- Holds one robot joint's drive and passes its load into a link at right angles.
- Datum: where the joint axis z meets the link's axis x. The output is at −z.
- Output bearing: 126 mm, enters from −z and seats at z −62; 16 M4 on 118 mm.
- Gear ring: 110 mm, 17 mm thick, enters from +z and seats at z −40; 16 M5 on 100 mm. An 81 mm cup turns below it in grease.
- Motor unit: 126.5 mm across, seats at z −25; 16 M4 on 119 mm, and on the same circle, at −x, a 3 mm dowel that stands out 4 mm. A circuit board lies at z 62.
- Link: a 123 mm spigot enters 10 mm at x 80, with 24 radial M4 and a 3 mm pin. A harness passes into it.
- The neighbour at z −85 turns; keep 0.5 mm off.
- A 136 mm cap follows whatever rim this part has.
- 540 N m when braking; IP54; 800 a year.

Two crossing hollow barrels with a thick bulkhead between them suit a cored sand casting in A356; milling from solid would turn most of the block into chips. The barrel is 136 mm outside and 128 mm inside, a 4 mm wall.

The bulkhead spans z −62 to −25 and carries all three seats, so the gear's torque has a short path. At 7 kN a screw and a friction of 0.15, the gear ring's sixteen M5 hold 16 × 7 × 0.15 × 50 = 840 N m against 540.

The bore round the cup is 86 mm, which leaves 2.5 mm and keeps the grease near the teeth.

The rim is cut at 15°. On the link's side it must reach about z 70 to carry the whole branch. Opposite, it drops to z 33, so the board's edge lies open to a technician.

A broad blend joins branch and barrel at the flanks.

The model, in CadQuery:

```python
"""Shoulder housing."""

from math import ceil, cos, pi, radians, sin, sqrt, tan
import cadquery as cq

EDGE = 0.5  # lead-in chamfer
GAP = 0.5  # between the two sides of a seam
PITCH = {4: 0.7, 5: 0.8}
CLEARANCE = {4: 4.5}
DRILL_POINT = 140
SLANT = 15  # of the plane between housing and cap
KEY_NOTCH = (3.04, 5)
ZERO_D, ZERO_AT = 3, 4  # the hole by which a gauge lines a housing up with its output's pin
LIP = 2
GLAND_W, GLAND_DEPTH = 1.4, 0.75  # of the O-ring round the circular spline
DOWEL_D = 3

# z runs from the output to the cap, 0 on the axis of the branch, which points along x.
d, neck, rim, band = 136, 85, 51.5, 10
wall, socket = 4, 123
roller_d, roller_w, roller_t, roller_pitch = 126, 22, 17, 96
gear_d, gear_w, cup, cup_sunk, cup_room = 110, 17, 42, 3, 86
plate_t, spigot, carrier_t = 9, 2.5, 4.5

groove = d - 4
branch = d / 2 + 2 + band
bore = d - 2 * wall
seam_at = band / 2 + 0.2
z_seat = 1 - neck + roller_w
z_gear = z_seat - cup_sunk + cup  # back of the circular spline
z_ledge = z_gear - gear_w
z_bulkhead = z_gear - LIP
z_flange = z_gear + plate_t - spigot + carrier_t


def turned(*corners):
    """A turned shape round z, from the corners (diameter, z) of its half section."""
    points = [(across / 2, z) for across, z in corners]
    return cq.Workplane("XZ").polyline(points).close().revolve(360, (0, 0, 0), (0, 1, 0))


def turn(angle):
    return cq.Location((0, 0, 0), (0, 0, 1), angle)


def above(count, circle, z, start=0):
    """Places on a bolt circle, looking along +z."""
    return [turn(start + 360 * k / count) * cq.Location((circle / 2, 0, z)) for k in range(count)]


def below(count, circle, z, start=0):
    return [at * cq.Location((0, 0, 0), (1, 0, 0), 180) for at in above(count, circle, z, start)]


def outward(d, z, angle=0):
    return turn(angle) * cq.Location((d / 2, 0, z), (0, 1, 0), 90)


def drill(body, places, *corners):
    """Cuts like holes. Each place is a mouth, with z pointing out of the metal."""
    tool = turned((0, corners[0][1]), *corners).val()
    return body.cut(cq.Workplane(obj=cq.Compound.makeCompound([tool.moved(at) for at in places])))


def drill_tip(d, depth):
    return (0, -depth - d / 2 / tan(radians(DRILL_POINT / 2)))


def blind(body, places, d, depth):
    return drill(body, places, (d, 0.1), (d, -depth), drill_tip(d, depth))


def tapped(body, places, m, engaged):
    thread = ceil(2 * (engaged + 1.5 * PITCH[m])) / 2
    core, depth = m - PITCH[m], thread + ceil(5 * PITCH[m]) / 2
    return drill(body, places, (m, 0.1), (m, -thread), (core, -thread), (core, -depth), drill_tip(core, depth))


def sunk(body, places, m, depth):
    hole, countersink = CLEARANCE[m], 2.24 * m + 0.4
    end = -depth - 0.6
    return drill(body, places, (countersink + 2.4, 1.2), (hole, (hole - countersink) / 2), (hole, end), (0, end))


def blended_branch(d):
    """The branch as it flows into a barrel of that diameter: broad at the flanks, tight in the crotch."""
    barrel, r, count = d / 2 - 0.4, d / 2 - 1, 36
    turns = [2 * pi * (k + 0.5) / count for k in range(count)]

    def on_blend(a, t):
        start = cq.Vector(d / 2 + 2, r * cos(a), r * sin(a))
        y = (r + 0.3) * cos(a)
        end = cq.Vector(sqrt(barrel**2 - y**2), y, (r * (1 + 0.45 * cos(a) ** 2) + 2) * sin(a))
        knee = cq.Vector((barrel**2 - start.y * y) / end.x, start.y, start.z)
        return start * (1 - t) ** 2 + knee * (2 * t * (1 - t)) + end * t**2

    def loop(points):
        edge = cq.Edge.makeSpline(points, periodic=True, parameters=[float(k) for k in range(count + 1)])
        return cq.Wire.assembleEdges([edge])

    def skin(loops, ruled=False):
        return cq.Solid.makeLoft(loops, ruled).Faces()[0]

    loops = [loop([on_blend(a, k / 4) for a in turns]) for k in range(5)]
    root = loop([cq.Vector(-5, r / 2 * cos(a), r / 2 * sin(a)) for a in turns])
    faces = [
        cq.Face.makeFromWires(loops[0]),
        skin(loops),
        skin([loops[-1], root], True),
        cq.Face.makeFromWires(root),
    ]
    return cq.Workplane(obj=cq.Solid.makeSolid(cq.Shell.makeShell(faces)))


def at_branch_end(shape):
    return cq.Workplane(obj=shape.val().moved(outward(2 * branch, 0)))


# The circular spline goes in from the cap's side, onto a ledge that stands close round the cup;
# an O-ring lies round it in the bulkhead.
front, back = GAP - neck, ceil(rim + d / 2 * tan(radians(SLANT)))
gland, floor, relief = gear_d + 2 * GLAND_W, z_bulkhead - GLAND_DEPTH, roller_pitch + 2
barrel = turned(
    (roller_d, front + EDGE), (roller_d + 2 * EDGE, front),
    (d - 2 * EDGE, front), (d, front + EDGE),
    (d, back), (bore, back), (bore, z_bulkhead),
    (gland, z_bulkhead), (gland, floor), (gear_d, floor), (gear_d, z_ledge),
    (cup_room + 2 * EDGE, z_ledge), (cup_room, z_ledge - EDGE),
    (cup_room, z_seat + 1 + EDGE), (cup_room + 2 * EDGE, z_seat + 1),
    (relief, z_seat + 1), (relief, z_seat), (roller_d, z_seat),
).rotate((0, 0, 0), (0, 0, 1), 180)

# The cored room in the branch, which the bulkhead bridges
room = at_branch_end(
    turned((0, -branch), (d - 12, -branch), (d - 12, -band - 12), (socket - 4, -band - 4), (socket - 4, 0), (0, 0))
)
under = cq.Workplane("XY", origin=(0, 0, z_bulkhead))
room = room.cut(under.circle(d / 2 - 1.5).extrude(-neck)).cut(under.rect(d * 0.6, d).extrude(-neck))

# The outer half of the seam
socket_ring = at_branch_end(
    turned(
        (socket - 4, -band - 1), (groove, -band - 1), (groove, 0),
        (socket + 2 * EDGE, 0), (socket, -EDGE), (socket, -band), (socket - 4, -band),
    )
)

# Cuts through the socket's lip, from its end face
key_width, key_depth = KEY_NOTCH
key_notch = at_branch_end(
    cq.Workplane("XY")
    .box((groove - socket) / 2 + 1, key_width, 2 * key_depth)
    .translate((-(groove + socket) / 4, 0, 0))
)

slant = radians(SLANT)
cap_plane = cq.Plane(origin=(0, 0, rim), xDir=(cos(slant), 0, sin(slant)), normal=(-sin(slant), 0, cos(slant)))
cap_side = cq.Workplane(cap_plane).rect(4 * d, 4 * d).extrude(2 * d)

inside = cq.Workplane("XY").circle(d / 2 - 2).extrude(d, both=True).rotate((0, 0, 0), (0, 0, 1), 180)

housing = (
    blended_branch(d)
    .cut(inside)
    .union(barrel)
    .cut(room)
    .union(socket_ring)
    .cut(key_notch)
    .cut(cap_side)
)

housing = tapped(housing, below(16, 118, z_seat), 4, 25 - roller_t)
housing = tapped(housing, above(16, 119, z_bulkhead, 11.25), 4, 20 - z_flange + z_bulkhead)
housing = tapped(housing, above(16, 100, z_ledge), 5, 25 - gear_w)
housing = blind(housing, above(1, 119, z_bulkhead, 180), DOWEL_D + 0.2, 6)
seam = [outward(2 * branch, 0) * outward(groove, -seam_at, 7.5 + 15 * k) for k in range(24)]
housing = sunk(housing, seam, 4, (groove - socket) / 2)
housing = blind(housing, [outward(d, GAP - neck + ZERO_AT)], ZERO_D, 1.2)

result = housing
```
